This cover closes the right side of a welding robot's elbow box and takes in the harness that loops over from the lower arm. Sizes run forward and up from the elbow's axis, on the box's side face: the face's rear edge lies 88 mm forward; the opening spans 105 to 156 mm forward and 76 to 196 mm up; M4 threads lie at (166, 206), (166, 136), (166, 93), (97, 205) and (97, 136); the harness sleeve ends in an M32 × 1.5 fitting at (118, 102), whose thread reaches 8 mm inward; and from 4 mm outside that face the lower arm sweeps past, its edge coming up to 49 mm at 105 forward and 47 mm at 124. The loop flexes with each elbow movement, dust and spatter must stay out, and 400 are needed a year.

The lower arm sweeps through the same space as the cover, so the arm sets the lower edge. The outline dips to 52 mm at its lowest corner and slopes up on both sides, which leaves about 5 mm.

The cover is 30 mm deep with 4 mm walls, and the fitting's thread takes up 8 mm of that depth, so the harness has 22 mm in which to turn from the fitting into the box. At this volume a sand casting in A356 suits the irregular outline. It is cast face down under one core, and only the joint face, screw holes and port are cut.

Five 13 mm bosses carry the M4 screws, whose heads seat 8 mm below the outer face. The rear of the cover stands out 28 mm past the box. It is hollowed as well, so that it is no thick lump of metal, and a 5 mm rib between the two hollows lands on the box's edge and closes the harness side.

CAD program (build123d, mm):

```python
"""Elbow side cover. x runs forward and z up from the elbow's axis; the box's side face lies at y = -68, and the cover stands out from it toward -y."""

import math
from functools import cache
from typing import NamedTuple
from build123d import *

def up(z, x=0, y=0):
    """A face that looks up. Its (u, v) is (x, y)."""
    return Plane((x, y, z), (1, 0, 0), (0, 0, 1))


def right(y, x=0, z=0):
    """A face that looks to the robot's right. Its (u, v) is (x, z)."""
    return Plane((x, y, z), (1, 0, 0), (0, -1, 0))


def behind(face, w=0):
    """The face that lies w behind this one and looks the other way."""
    return Plane(face.location * Pos(0, 0, -w) * Rot(180, 0, 0))


PITCH = {3: 0.5, 4: 0.7, 5: 0.8, 6: 1, 8: 1.25, 10: 1.5, 12: 1.75}  # ISO 261, coarse
CLEARANCE = {3: 3.4, 4: 4.5, 5: 5.5, 6: 6.6, 8: 9, 10: 11}  # ISO 273, medium
COUNTERBORE = {3: 6.5, 4: 8, 5: 9.5, 6: 11, 8: 14, 10: 17}


class Bolts(NamedTuple):
    """A pattern of socket screws. The face is that of the tapped piece, and looks toward the heads."""
    face: Plane
    spots: tuple
    d: int
    length: int
    grip: float

    @property
    def thread(self):
        return math.ceil(self.length - self.grip + 1.5 * PITCH[self.d])

    @property
    def drilled(self):
        return self.thread + 2 * PITCH[self.d]

    def seats(self, link=Location()):
        return [link * self.face.location * Pos(u, v, self.grip) for u, v in self.spots]


DRAFT = 1.5
ELBOW_SIDE = 68
SIDE_COVER, SIDE_COVER_Y = [(60, 212, 5), (62, 168, 8), (86, 114, 8), (105, 55, 6), (124, 52, 6), (174, 89, 6), (174, 214, 5)], -98
CONDUIT_GLAND = 32
COVER_WALL = 4
SIDE_COVER_ROOMS = [(94, 208, 4), (94, 104, 8), (108, 59, 4), (123, 57, 4), (170, 91, 4), (170, 210, 4)], [(65, 208, 4), (66, 169, 4), (89, 118, 4), (89, 208, 4)]
SIDE_COVER_BOLTS = Bolts(right(-ELBOW_SIDE), ((166, 206), (166, 136), (166, 93), (97, 205), (97, 136)), 4, 30, 22)
ELBOW_PORT = right(SIDE_COVER_Y, 118, 102)
SCREW_BOSS = 12


def corner_edges(corners, closed=True):
    """Lines through the corners, and a tangent arc at each corner that has a radius."""
    points, ends, edges = [Vector(c[0], c[1]) for c in corners], [], []
    for k, (c, p) in enumerate(zip(corners, points)):
        if len(c) < 3:
            ends.append((p, None, p))
            continue
        a, b = (points[k - 1] - p).normalized(), (points[(k + 1) % len(points)] - p).normalized()
        half = math.radians(a.get_angle(b)) / 2
        ends.append((p + a * (c[2] / math.tan(half)), p + (a + b).normalized() * (c[2] / math.sin(half) - c[2]), p + b * (c[2] / math.tan(half))))
    for k, (first, middle, last) in enumerate(ends):
        if middle is not None:
            edges.append(Edge.make_three_point_arc(first, middle, last))
        if closed or k + 1 < len(ends):
            edges.append(Edge.make_line(last, ends[(k + 1) % len(ends)][0]))
    return edges


def filled(edges):
    face = Face(Wire(edges))
    return face if face.normal_at().Z > 0 else Face(Wire([edge.reversed() for edge in reversed(edges)]))


def outline(corners):
    return filled(corner_edges(corners))


def disc(d, u=0, v=0):
    return Face(Wire.make_circle(d / 2, up(0, u, v)))


def drafted(sketch, face, height, edge=0, draft=DRAFT):
    """The sketch, raised from a face with the foundry's draft; edge rounds its far end."""
    with BuildPart(mode=Mode.PRIVATE) as block:
        extrude(sketch, height, dir=(0, 0, 1), taper=draft)
        if edge:
            fillet(block.faces().sort_by(Axis.Z)[-1].edges(), edge)
    return block.part.solid().moved(face.location)


def holes(face, spots, *steps):
    """Feature: holes of one (diameter, height) profile, from the bottom up, in the part that is being built."""
    tool = Solid.revolve(Plane.XZ * outline([(0, steps[0][1]), *[(d / 2, w) for d, w in steps], (0, steps[-1][1])]), 360, Axis.Z)
    add([tool.moved(face.location * Pos(u, v)) for u, v in spots], mode=Mode.SUBTRACT, clean=False)


def bore(face, d, depth, spots=((0, 0),), above=0, lead_in=0):
    """Feature: round holes into a face of the part that is being built."""
    holes(face, spots, (d, -depth), *([(d, -lead_in), (d + 2 * lead_in, 0)] if lead_in else [(d, above)]))


def clear(bolts, sunk=0, face=None):
    """Feature: the clearance holes of a screw pattern, with counterbores or spot faces that are sunk deep."""
    head = [(COUNTERBORE[bolts.d], bolts.grip + w) for w in (0, sunk) if sunk]
    holes(face or bolts.face, bolts.spots, (CLEARANCE[bolts.d], 0), (CLEARANCE[bolts.d], bolts.grip), *head)


@cache
def side_cover_body():
    return drafted(outline(SIDE_COVER), right(-ELBOW_SIDE), -ELBOW_SIDE - SIDE_COVER_Y, 3)


@cache
def side_cover_casting():
    face, depth = SIDE_COVER_BOLTS.face, -ELBOW_SIDE - SIDE_COVER_Y - COVER_WALL
    with BuildPart() as casting:
        add(side_cover_body())
        add([drafted(outline(room), face, depth, 2) for room in SIDE_COVER_ROOMS], mode=Mode.SUBTRACT)
        add([drafted(disc(SCREW_BOSS + 1, u, -v), behind(face, -depth - 1), depth + 1) for u, v in SIDE_COVER_BOLTS.spots])
    return casting.part


casting = side_cover_casting()
with BuildPart() as cover:
    add(casting)
    clear(SIDE_COVER_BOLTS, 10)
    bore(ELBOW_PORT, CONDUIT_GLAND, COVER_WALL + 1)

result = cover.part
```
